Six loose magnets must be glued into a steel rotor cup at equal spacing and at one depth. This part places them while the glue cures, and then stays in the motor.

Heights are from the magnets' front ends, positive toward the cup's closed end.

- Magnets: inner radius 29.2, outer radius 33.85, 54° of arc each on a 60° pitch, from 0 back to -36 mm.
- Cup: 68 mm bore. From height 2.4 the wall curves inward with a 10 mm radius.
- The fixed stator inside has a radius of 28.5 mm at most.
- In service the magnets' centrifugal force goes into the cup, so the part carries only its own.
- 4,400 rpm, tested at 5,280, in a warm motor.
- It must not disturb the magnetic field.
- 50,000 a year, loaded by hand.

Spacing and depth can come from one piece, which saves a loading fixture and suits hand work. It must be non-magnetic, so I injection mould it in PA6-GF30.

A ring 7 mm high seats in the cup's curved corner, and its outside follows that curve, so the corner sets the depth. Its flat face, from radius 31 to 33.85, stops all six magnets at height 0. The ring stays about 2 mm outside the stator.

Six fingers reach back from the ring into the 6° gaps. They are tapered like the gaps, with 0.1 mm of play on each flank, so that glue and small errors in the magnets don't jam them.

At 20 mm the fingers guide more than half of each magnet, and nothing needs spacing once the glue has cured. A 0.6° draft lets them leave the mould and gives the magnets a slightly wider entry.

The part in OpenSCAD (millimetres):

```openscad
// Magnet cage. Its ring seats in the cup's corner and stops the magnets; its fingers space them while the glue cures.
// Height 0, the magnets' front ends, is at z = 52 here; z rises toward the cup's closed end.

$fn = 180;
eps = 0.01;

DRAFT = 0.6;  // on moulded walls
CUP_R = 36;
CUP_T = 2;
CUP_TOP = 68.5;
CUP_DOME = 150;
CUP_CORNER = 12;
MAGNETS = 6;
MAGNET_ARC = 54;
MAGNET_OVER = 2;
GLUE = 0.15;
CAGE_R = 31;
CAGE_H = 7;
FINGER_L = 20;
FINGER_PLAY = 0.1;
STACK_Z = 18;
STACK_H = 32;
STACK_TOP = STACK_Z + STACK_H;

front = STACK_TOP + MAGNET_OVER;
outer = CUP_R - CUP_T - GLUE;
gap = (360 / MAGNETS - MAGNET_ARC) / 2;

function lean(height, angle) = height * tan(angle);

// The outline of the cup's outside, or of a skin so far inside it.
module cup_form(inset = 0) {
    corner = CUP_CORNER - inset;
    offset(r = corner) offset(delta = -corner)
        intersection() {
            translate([0, CUP_TOP - CUP_DOME])
                circle(CUP_DOME - inset, $fn = 720);
            translate([inset - CUP_R, 0])
                square([2 * (CUP_R - inset), 2 * CUP_TOP]);
        }
}

module finger_section() {
    r1 = CAGE_R + 0.2;
    r2 = outer - 0.2;
    w1 = lean(r1, gap) - FINGER_PLAY;
    w2 = lean(r2, gap) - FINGER_PLAY;
    polygon([[r1, -w1], [r2, -w2], [r2, w2], [r1, w1]]);
}

// Narrows away from the ring.
module finger() {
    hull() {
        translate([0, 0, front])
            linear_extrude(eps) finger_section();
        translate([0, 0, front - FINGER_L])
            linear_extrude(eps) offset(delta = -lean(FINGER_L, DRAFT)) finger_section();
    }
}

module ring() {
    rotate_extrude()
        intersection() {
            polygon([
                [CAGE_R, front],
                [outer, front],
                [outer - lean(CAGE_H, 1), front + CAGE_H],
                [CAGE_R - 0.5, front + CAGE_H]
            ]);
            cup_form(CUP_T);
        }
}

module cage() {
    union() {
        ring();
        for (i = [0 : MAGNETS - 1])
            rotate([0, 0, i * 360 / MAGNETS - gap]) finger();
    }
}

cage();
```
